A glass pane closes an opening in the roof of an outdoor instrument case. This part surrounds the glass and guards its edges. Datum: the centre of the pane, on the roof.

- Pane: 76 × 72 mm, 2 mm thick, lying on the roof over an opening of 64 × 60. Its longer side runs left to right.
- The roof is flat to 58 mm left and right of the datum.
- Another sheet part ends 44 mm in front of the datum.
- Shoots and hands scrape over the roof; they must not catch or chip the glass edge.
- The roof must not be pierced again, because rain would get in.
- No load beyond scraping.
- Production: a single piece a year.

The glass edge is safe if something tougher stands higher beside it. A 3 mm frame round 2 mm glass stands 1 mm proud. More would hold a deeper puddle on the pane.

The inside measures 76.5 × 72.5 mm, so the pane drops in with a quarter of a millimetre all round for adhesive. The outside is 88 × 84 mm. That leaves a rim of 5.75 mm, wide enough to glue down without any hole in the roof. To the front it ends 42 mm from the middle, 2 mm short of the neighbouring sheet. Its outer corners are rounded to 3 mm so that shoots slide off.

It is laser cut in one piece from 5052 sheet, which leaves no joints at the corners, and powder coated black.

CAD program (FreeCAD, mm):

```python
"""Pane frame."""

import FreeCAD as App
import Part
from FreeCAD import Vector

ANGLE_T = 3
PANE = (76, 72)
PANE_RIM = 6


def block(size, r=0):
    dx, dy, dz = size
    box = Part.makeBox(dx, dy, dz, Vector(-dx / 2, -dy / 2, 0))
    if r:
        uprights = [e for e in box.Edges if e.BoundBox.ZLength > dz / 2]
        box = box.makeFillet(r, uprights)
    return box


frame = block((PANE[0] + 2 * PANE_RIM, PANE[1] + 2 * PANE_RIM, ANGLE_T), r=3)
result = frame.cut(block((PANE[0] + 0.5, PANE[1] + 0.5, ANGLE_T)))
Part.show(result)
```
